Where the power lead enters a servo motor, a cap must seal the opening, hold the lead against pull and twist, and cover live 200 V contacts. Its rim is the datum for height, its front face for length. A rubber skirt, 1.55 mm thick when free, lies between the rim and a flat metal seat 22.4 mm wide and 1.3 mm below. The motor's housing and rear bracket meet in a seam across this seat, 4.5 mm back. Two M2 x 8 screws enter the seat at 13.2 mm, 8.1 mm either side of the middle. The 7.2 mm lead comes in through the front, 6.2 mm up, in a rubber neck on the skirt, 9 mm across when free, which the cap must grip. A sleeve crimped on the lead has a flange 13 x 9.1 mm, 1.2 mm thick, standing from 1.65 mm back. Inside, wires up to 7.7 mm high run over an earth screw to a plug at 18 mm. Another cap starts at 24 mm, and 19 mm of height is free. The motor runs hot, near 90 °C. 10,000 a year.

Heat, live parts and a pull on the lead point to glass-filled, flame-retardant PA6, moulded with 1.4 mm walls. The plan is 22 x 22 mm.

The sleeve's flange sets the height: 6.2 + 4.55 + 1.4 = 12.15 mm, so the front gable is 12.2 mm high. Its two cross walls leave 1.6 mm between them at the deck and, with their draft, 1.4 mm at the top, which stops the 1.2 mm flange from moving either way, and two webs 13.2 mm apart stop it from turning. An 8.6 mm notch in the front wall squeezes the 9 mm neck by 0.2 mm a side. Behind the gable a hump falls in a curve over the wires to a 5.1 mm deck.

Two 4 mm screw bosses stand 1.3 mm below the rim and land on the metal. They fix the skirt's squeeze at 0.25 mm, however hard the screws are driven. Two ribs 5.2 mm back press the skirt down inside the rim. Screw heads sit in shallow recesses at 4.6 mm. Most faces have 1° of draft, the webs and screw holes 0.5°, and the cap parts at its rim.

The part in build123d (millimetres):

```python
"""Power cap."""

from functools import cache
from math import radians, tan
from build123d import *

SCREW = {2: (0.4, 1.6, 2.2, 4, 1.6), 2.5: (0.45, 2.05, 2.7, 5, 2.1), 3: (0.5, 2.5, 3.4, 5.6, 2.4)}
POWER_SLEEVE = (13, 9.1, 2, 1.2, 3.3)
SLEEVE_PLAY = 0.1
CAP_W, CAP_L, CAP_WALL, PLASTIC_DRAFT = 22, 22, 1.4, 1
DECK_H, SHOULDER_H, GABLE_H, GABLE_L, HUMP_W = 5.1, 8.8, 12.2, 4.5, 11.2
POWER_SCREW_X, POWER_SCREW_Y, BOSS_D = 8.1, 13.2, 4
POWER_SCREWS = [(-POWER_SCREW_X, POWER_SCREW_Y), (POWER_SCREW_X, POWER_SCREW_Y)]
HEAD_SEAT_D, HEAD_SEAT_H = 4.4, 4.6
SKIRT_GAP = 1.3
NECK_R = 4.3
CAP_RIB_T = 1.2
CAP_RIB_Y = 5.2
POWER_LEAD_H = 6.2


def slope(angle):
    return tan(radians(angle))


def figure(points, plane=Plane.XY):
    """A closed figure; a third number rounds that corner."""
    with BuildSketch(plane) as sketch:
        with BuildLine():
            Polyline([p[:2] for p in points], close=True)
        make_face()
        for x, y, r in (p for p in points if len(p) == 3):
            fillet(sketch.vertices().sort_by_distance((x, y, 0))[0], r)
    return sketch.sketch


def arch(radius, foot_w, foot_z, y):
    """An upright arch round the power lead, on the plane at y."""
    with BuildSketch(Plane.XZ.offset(-y)) as sketch:
        with BuildLine():
            Polyline((-radius, POWER_LEAD_H), (-foot_w / 2, foot_z), (foot_w / 2, foot_z), (radius, POWER_LEAD_H))
            ThreePointArc((radius, POWER_LEAD_H), (0, POWER_LEAD_H + radius), (-radius, POWER_LEAD_H))
        make_face()
    return sketch.sketch


def cap_plan(inset=0.0, z=0.0):
    x, front, rear = CAP_W / 2 - inset, inset, CAP_L - inset
    corner = max(2.5 - inset, 0.5)
    return figure([(-x, front, 1 - inset / 2), (x, front, 1 - inset / 2), (x, rear, corner), (-x, rear, corner)], Plane.XY.offset(z))


def cap_trimmings(inset):
    """What is taken off a block to leave the gable, the hump and the two decks; with an inset, the same for the room inside."""
    top, deck, hump, gable = GABLE_H - inset, DECK_H - inset, HUMP_W / 2 - inset, GABLE_L - inset
    fall = (GABLE_H - SHOULDER_H) / (CAP_W / 2 - HUMP_W / 2)
    with BuildPart() as waste:
        for side in (-1, 1):
            x = HUMP_W / 2 - inset / 3
            extrude(figure([(side * x, top), (side * (x + 7), top - 7 * fall), (side * (x + 7), top + 1), (side * x, top + 1)], Plane.XZ), amount=CAP_L, dir=(0, 1, 0))
            with BuildSketch(Plane.XY.offset(deck)):
                with Locations((side * (hump + CAP_W / 2), gable + CAP_L / 2)):
                    RectangleRounded(CAP_W, CAP_L, 0.8 + inset)
            extrude(amount=GABLE_H, taper=-PLASTIC_DRAFT)
        with BuildSketch(Plane.YZ):
            with BuildLine():
                curve = TangentArc((GABLE_L, top), (CAP_L - 1.5 - inset, deck), tangent=(1, -slope(10)))
                Polyline(curve @ 1, (CAP_L + 1, deck), (CAP_L + 1, GABLE_H + 1), (GABLE_L, GABLE_H + 1), curve @ 0)
            make_face()
        extrude(amount=CAP_W, both=True)
    return waste.part


def power_cap_room():
    with BuildPart() as room:
        extrude(cap_plan(CAP_WALL), amount=GABLE_H - CAP_WALL, taper=PLASTIC_DRAFT)
        add(cap_trimmings(CAP_WALL), mode=Mode.SUBTRACT)
    return room.part


def lead_notch():
    with BuildPart() as notch:
        extrude(arch(NECK_R, 2 * NECK_R + 0.4, 0, 0), amount=CAP_WALL + 0.4, dir=(0, 1, 0))
    return notch.part


@cache
def power_cap_outside():
    with BuildPart() as body:
        extrude(cap_plan(), amount=GABLE_H, taper=PLASTIC_DRAFT)
        add(cap_trimmings(0), mode=Mode.SUBTRACT)
        fillet(body.edges().filter_by(lambda e: e.center().Z > DECK_H + 1 and abs(e.center().X) > 1 and e.length > CAP_L / 2), 0.7)
    return body.part


with BuildPart() as cap:
    add(power_cap_outside())
    add(power_cap_room(), mode=Mode.SUBTRACT)
    add(lead_notch(), mode=Mode.SUBTRACT)
    # The sleeve's flange stands between the gable's two walls, and two webs keep it from turning
    with BuildSketch(Plane.XY.offset(DECK_H - CAP_WALL)):
        with GridLocations(POWER_SLEEVE[0] + 2 * SLEEVE_PLAY + CAP_RIB_T, 0, 2, 1):
            with Locations((0, GABLE_L / 2)):
                Rectangle(CAP_RIB_T, GABLE_L - CAP_WALL)
    extrude(amount=SHOULDER_H + 0.8 - DECK_H + CAP_WALL, taper=-PLASTIC_DRAFT / 2)
    # Two ribs press the skirt down behind the seam of housing and bracket
    with BuildSketch():
        with GridLocations(CAP_W / 2 + HUMP_W / 2 - CAP_WALL, 0, 2, 1):
            with Locations((0, CAP_RIB_Y)):
                Rectangle(CAP_W / 2 - HUMP_W / 2, CAP_RIB_T)
    extrude(amount=DECK_H - 0.5, taper=-PLASTIC_DRAFT)
    # The screw bosses pass through the grommet's skirt and limit its squeeze
    with BuildSketch(Plane.XY.offset(-SKIRT_GAP)):
        with Locations(*POWER_SCREWS):
            Circle(BOSS_D / 2)
    extrude(amount=SKIRT_GAP + DECK_H - 0.5, taper=-PLASTIC_DRAFT)
    with BuildSketch(Plane.XY.offset(DECK_H)):
        with Locations(*POWER_SCREWS):
            Circle(SCREW[2][2] / 2)
    extrude(amount=-SKIRT_GAP - DECK_H, taper=-PLASTIC_DRAFT / 2, mode=Mode.SUBTRACT)
    with BuildSketch(Plane.XY.offset(HEAD_SEAT_H)):
        with Locations(*POWER_SCREWS):
            Circle(HEAD_SEAT_D / 2)
    extrude(amount=DECK_H - HEAD_SEAT_H, taper=-5 * PLASTIC_DRAFT, mode=Mode.SUBTRACT)

result = cap.part
```
